A spraying drone needs a lift-out tank for 20 litres of crop chemicals, carried by hand when full and loaded with 600 N in a hard landing; we need 20,000 a year. From the centre of the outlet's end face, the well that holds it spans 230 to 318 mm up, is 230 mm wide between guide ribs, and reaches 103 mm back and 101 mm forward (97 and 98 mm at ribs near its corners), with its front corners cut 29 x 17 mm; its side edges carry the tank on 45-degree chamfers, 236 mm apart and 316 mm up, and above it a cover 106 mm ahead and the battery 108 mm behind limit the room. The outlet is a 40 mm neck with a 25 mm hole for a snap-in valve (wall up to 3.5 mm), the filler an 84 mm neck, both with a 1.6 mm thread rib at 5 mm pitch, and a level sensor reads through the floor from 14 mm up, 64 mm behind. Four pumps under the floor also reach 14 mm up, 59 to 109 mm out to either side.

A closed 20 litre vessel with a hollow handle suits blow moulding, and HDPE stands up to spray chemicals. The wall is 3.2 mm, which also suits the valve's snap.

The lower body is 228 mm wide, about 1 mm clear of the ribs on each side. That alone holds too little, so above the well the tank widens to 328 mm. The 45-degree shoulders between them sit on the well's chamfers and centre the tank. The floor lies 15 mm above the outlet's end, 1 mm from the sensor, and rises 6 mm toward the sides, where it clears the pumps by almost 2 mm.

Under each wide side is a ledge 38 mm deep and 48 mm above the well, where two hands lift the full tank. The loop on top has only a 20 mm finger gap and is for the empty tank. Mould halves part through loop and necks, so the loop's opening needs no slide. The outside encloses about 21.5 litres and the wall takes 1.5, which leaves 20 litres to the brim.

The model, in CadQuery:

```python
"""Tank. z points up and +y forward; the centre of the outlet's end face is at (0, 52, 272)."""

import math
import cadquery as cq

SUMP_Y = 52
TANK_WALL, TANK_R, TANK_BLEND, TANK_BOTTOM = 3.2, 9, 2, 287
TANK_SEAT = [(114, 584.1), (126, 596.1)]
TANK_GRIP = [(126, 638), (164, 639)]  # a ledge for one hand under each wide side, abreast of the full tank's centre of mass
TANK_FRONT = [(55, TANK_BOTTOM), (114, 293), *TANK_SEAT, *TANK_GRIP, (164, 676), (80, 758)]
TANK_PLAN = [(0, -45.5), (100, -44), (180, -26), (180, 96), (86, 149), (0, 150.5)]  # leaves the filled walls room to bulge between the guide ribs
HANDLE_Y, HANDLE_L, HANDLE_TOP, HANDLE_BAR, HANDLE_W = 5, 80, 799, 21, 28
NECK_Y, NECK_D, NECK_TOP, OUTLET_D, OUTLET_BORE, OUTLET_END = 94, 84, 776, 40, 25, 272
CAP_PITCH = 5
RIB_H = 1.6
RIB_ROOT = 3
RIB_TIP = 1.1
RIB_START = 2.5


def both(half):
    """The points of the right half, then their mirror images on the way back."""
    return [*half, *[(-p[0], *p[1:]) for p in reversed(half) if p[0]]]


def inset(points, by):
    """An anticlockwise polygon with every side moved inward."""
    moved = []
    for a, b, c in zip([points[-1], *points], points, [*points[1:], points[0]]):
        m, n = (cq.Vector(0, 0, 1).cross((cq.Vector(q) - cq.Vector(p)).normalized()) for p, q in ((a, b), (b, c)))
        p = cq.Vector(b) + (m + n) * (by / (1 + m.dot(n)))
        moved.append((p.x, p.y))
    return moved


def neck_thread(radius, angle, starts):
    """Lengths of a right-handed thread rib that stands out from a neck."""
    section = [(-0.8, RIB_ROOT), (0, RIB_ROOT), (RIB_H - 0.12, RIB_TIP), (RIB_H, 0)]
    points = [(radius + out, z) for z, out in both([(width / 2, out) for out, width in section])]
    path = cq.Wire.makeHelix(CAP_PITCH, CAP_PITCH * angle / 360, radius)
    rib = cq.Workplane("XZ").polyline(points).close().sweep(path, isFrenet=True)
    return [rib.rotate((0, 0, 0), (0, 0, 1), start).translate((0, 0, CAP_PITCH * start / 360)) for start in starts]


def tank_skin(wall=0.0, past=0.0):
    """The tank's outside, or with a wall its inside; past lengthens the filler neck."""
    handle_plane = cq.Workplane("YZ", origin=(0, HANDLE_Y, HANDLE_TOP - HANDLE_L / 2))
    length, opening = HANDLE_L - 2 * wall, HANDLE_L - 2 * (HANDLE_BAR - wall)
    handle = (
        handle_plane.box(length, length, HANDLE_W - 2 * wall)
        .edges("|X")
        .fillet(HANDLE_BAR - wall)
        .cut(handle_plane.box(opening, opening, 2 * HANDLE_W).edges("|X").fillet(5 + wall))
        .edges("not |X")
        .fillet(HANDLE_BAR / 2 - 0.5 - wall)
    )

    def in_nook(edge):
        centre = edge.Center()
        return any(math.dist((abs(centre.x), centre.z), nook) < 1.5 * TANK_R for nook in (TANK_SEAT[0], TANK_GRIP[0]))

    plan = (
        cq.Workplane("XY", origin=(0, 0, OUTLET_END))
        .polyline(inset(both(TANK_PLAN), TANK_R))
        .close()
        .extrude(HANDLE_TOP - OUTLET_END)
    )
    core = (
        cq.Workplane("XZ")
        .polyline(inset(both(TANK_FRONT), TANK_R))
        .close()
        .extrude(200, both=True)
        .edges("|Y")
        .filter(in_nook)
        .fillet(TANK_R + 3 * TANK_BLEND)
        .intersect(plan)
    )

    # the outer shell of the thickened core is the rounded body
    shells = core.solids().val().shell([], TANK_R - wall).Shells()
    body = cq.Solid.makeSolid(max(shells, key=lambda s: s.BoundingBox().DiagonalLength))

    neck = cq.Workplane("XY", origin=(0, NECK_Y, NECK_TOP - 40)).circle(NECK_D / 2 - wall).extrude(40 + past)
    outlet = cq.Workplane("XY", origin=(0, SUMP_Y, OUTLET_END + wall)).circle(OUTLET_D / 2 - wall).extrude(30 - wall)
    skin = cq.Workplane(obj=body).union(handle).union(neck).union(outlet)

    roots = [edge for face in skin.faces("|Z").vals() for wire in face.innerWires() for edge in wire.Edges()]
    skin = skin.newObject(roots).fillet(TANK_BLEND + wall)

    if not wall:
        for d, mouth, turn in ((NECK_D, (0, NECK_Y, NECK_TOP), 180), (OUTLET_D, (0, SUMP_Y, OUTLET_END), 0)):
            for half_turn in neck_thread(d / 2, 180, (0, 180, 360)):
                rib = half_turn.translate((0, 0, RIB_START))
                if turn:
                    rib = rib.rotate((0, 0, 0), (1, 0, 0), turn)
                skin = skin.union(rib.translate(mouth))
    return skin


bore = cq.Workplane("XY", origin=(0, SUMP_Y, OUTLET_END)).circle(OUTLET_BORE / 2).extrude(TANK_WALL + 1)
tank = tank_skin().cut(tank_skin(TANK_WALL, 1)).cut(bore)

result = tank
```
